Each knee brace of the robot's cell needs an end plate where it meets the roof beam, so that the frame can be taken apart. Four per cell, 48 a year.

Above the plate is a 12 mm steel pad on the underside of a beam 100 mm wide; we'll tap the pad M10 to your pattern. Below it, a square tube of 80 × 80 × 4 mm comes up at 36° to the plate. The tube's axis meets the plate 4 mm off its middle, on the side away from the post. The plate at the tube's lower end has the vent hole for welding. The brace pushes or pulls with up to 2 kN along its axis. The fitter works from below, with the brace already in place. Indoors, painted.

Cut at 36°, the tube covers 80 / sin 36° = 136 mm of the plate. The bolts have to lie beyond that, and on the post's side they sit right above the sloping brace. With 220 mm between the pairs, a bolt there is 46 mm from the tube, and the gap under its axis is 46 × tan 36° = 33 mm. Its hexagon head is 16 mm across, though, and at the head's near side the gap is only 38 × tan 36° = 27.6 mm. An M10 × 20 with its head is 26.4 mm long, so it can just be slid in from the side, with a flat of the head toward the tube. A longer bolt can't.

Across the beam the bolts are 56 mm apart. The plate is 252 × 100 mm, flush with the beam's width.

In pull, 2 kN × sin 36° = 1.2 kN hangs on four bolts. Half of that at 46 mm bends the plate at the weld: 27 N m on a section 100 × 10 mm is 16 MPa. So 10 mm of S235 is ample, and an M10 × 20 then has 10 mm of thread in the pad. Laser-cut, with 11 mm holes.

The model, in OpenSCAD:

```openscad
// Beam flange.

$fn = 96;

POST = 100;
VENT_D = 16;
FLANGE_T = 10;
BEAM_PAD_L = 252;
BEAM_PAD_PITCH = 220;
PAD_GAUGE = 56;
CLEAR_M10 = 11;
length = BEAM_PAD_L;
pitch = BEAM_PAD_PITCH;
thickness = FLANGE_T;
hole = CLEAR_M10;
vent = false;
corner_r = 3;

module plate() {
    linear_extrude(height = thickness)
        difference() {
            offset(r = corner_r)
                square([length - 2 * corner_r, POST - 2 * corner_r], center = true);
            for (x = [-pitch / 2, pitch / 2], y = [-PAD_GAUGE / 2, PAD_GAUGE / 2])
                translate([x, y])
                    circle(d = hole);
            if (vent)
                circle(d = VENT_D);  // vents the tube for welding
        }
}

plate();
```
